A driven wheel on a warehouse carrier hangs outboard of its two bearings. Design the shaft that carries it and brings it its torque; the yearly need is 600.

Measure from the outer face of the outer bearing, positive toward the wheel. The bearings have 20 mm bores and lie from 0 to -14 and from -26 to -40 mm, with a spacer ring between their inner rings. A self-locking KM4 locknut (M20 x 1, 6 mm wide) sits inboard of them and clamps the inner rings.

A reducer's hollow output shaft, 18 mm bore, lies from -56 to -116 mm. The wheel's hub, 20 mm bore, lies from 14 to 58 mm and is held on by a cap with one central M5 screw. Both bores have 6 mm keyways, 2.8 mm deep.

The tyre's middle is at 44 mm and its radius is 90 mm. It carries 510 N, with up to 300 N of side scrub. Peak torque is 45 N m, in both directions.

Bending is greatest at the outer bearing: 510 x 51 + 300 x 90 = 53 N m in the upright plane. Peak torque pushes the tyre along the floor with 45 / 0.09 = 500 N, which adds 500 x 51 = 25.5 N m in the level plane. Together they make 59 N m, or 75 MPa on 20 mm. Torsion is greatest in the 18 mm stub, about 44 MPa beside its keyway. Both reverse all day, and keyways start cracks, so I take 42CrMo4 for its margin.

The shaft is turned, 164 mm long. A 26 mm collar fills the 14 mm between bearing and hub. The locknut pulls the inner rings against one side of it, and the hub seats against the other. The shaft ends 1 mm inside the hub's face, so the cap clamps the hub and not the shaft.

The collar's two inner corners are rounded, as the one at the bearing sees nearly the full bending. Left sharp, with perhaps 0.1 mm from the tool's tip, it would raise those 75 MPa more than threefold. A radius of 0.6 mm holds the rise to about 2.2 times, or 165 MPa, and the bearing's ring clears 1 mm. The corner at the hub has 0.4 mm, because the hub's bore has a 0.5 mm chamfer.

The bearing seat is a light press fit, while the stub and the hub's seat are 0.02 mm under size and slip in. All three are ground. A relief of 18.4 mm diameter separates thread and bearing seat, so the nut can reach the ring.

Two keyways, 32 mm long and 3.5 mm deep, take standard 6 x 6 keys.

The part in OpenSCAD (millimetres):

```openscad
// Axle.

$fn = 96;
eps = 0.01;

LEAD_IN = 0.5;
HUB_CAP_Y = 259;
HUB_Y = 215;
CARRIER_Y = 175;
CARRIER_W = 58;
LIP_T = 3;
CARRIER_OUT = CARRIER_Y + CARRIER_W / 2;
BEARING_ID = 20;
BEARING_W = 14;
BEARING_GRIP = 0.01;
SPACER_L = 12;
OUTER_BEARING_Y = CARRIER_OUT - LIP_T - BEARING_W;
INNER_BEARING_Y = OUTER_BEARING_Y - SPACER_L - BEARING_W;
AXLE_IN = 94;
AXLE_OUT = HUB_CAP_Y - 1;
AXLE_STUB_D = 18;
COLLAR_D = 26;
AXLE_THREAD_Y = 150;
SLIP = 0.02;
AXLE_RELIEF_D = 18.4;
AXLE_RELIEF = 3;
AXLE_TAP = 14;
// within the ring's 1 mm corner and the hub's 0.5 mm chamfer
BEARING_FILLET = 0.6;
HUB_FILLET = 0.4;
KEY_W = 6;
KEY_L = 32;
KEY_SEAT = 3.5;
KEYS_Y = [118, 236];

// Points of an arc about c, from angle a to angle b.
function arc(c, r, a, b, n = 12) =
    [for (i = [0:n]) let (t = a + (b - a) * i / n) c + r * [cos(t), sin(t)]];

// Radius and distance from the vehicle's middle, from the reducer's end to the wheel's. The outer bearing's outer face is at 201.
module axle_profile() {
    stub = (AXLE_STUB_D - SLIP) / 2;
    seat_r = BEARING_ID / 2;
    collar = COLLAR_D / 2;
    hub = (BEARING_ID - SLIP) / 2;
    c = LEAD_IN;
    relief = INNER_BEARING_Y - 1;
    shoulder = OUTER_BEARING_Y + BEARING_W;
    tight = (BEARING_ID + BEARING_GRIP) / 2;

    polygon([
        [0, AXLE_IN],
        [stub - c, AXLE_IN],
        [stub, AXLE_IN + c],
        [stub, AXLE_THREAD_Y],
        [seat_r, AXLE_THREAD_Y + 1],
        [seat_r, relief],
        [AXLE_RELIEF_D / 2, relief],
        [AXLE_RELIEF_D / 2, relief + AXLE_RELIEF],
        [tight, relief + AXLE_RELIEF],
        // the collar's inner corners are filleted
        each arc([tight + BEARING_FILLET, shoulder - BEARING_FILLET], BEARING_FILLET, 180, 90),
        [collar - c, shoulder],
        [collar, shoulder + c],
        [collar, HUB_Y - c],
        [collar - c, HUB_Y],
        each arc([hub + HUB_FILLET, HUB_Y + HUB_FILLET], HUB_FILLET, 270, 180),
        [hub, AXLE_OUT - c],
        [hub - c, AXLE_OUT],
        [0, AXLE_OUT]
    ]);
}

// Keyway centred at y along the axle, in a seat of diameter d.
module keyway(y, d) {
    translate([d / 2 - KEY_SEAT, 0, y])
        rotate([90, 0, 90])
            linear_extrude(KEY_W)
                hull()
                    for (s = [-1, 1])
                        translate([0, s * (KEY_L - KEY_W) / 2])
                            circle(d = KEY_W);
}

difference() {
    rotate_extrude() axle_profile();

    keyway(KEYS_Y[0], AXLE_STUB_D);
    keyway(KEYS_Y[1], BEARING_ID);

    translate([0, 0, AXLE_OUT - AXLE_TAP])
        cylinder(h = AXLE_TAP + eps, d = 5);
}
```
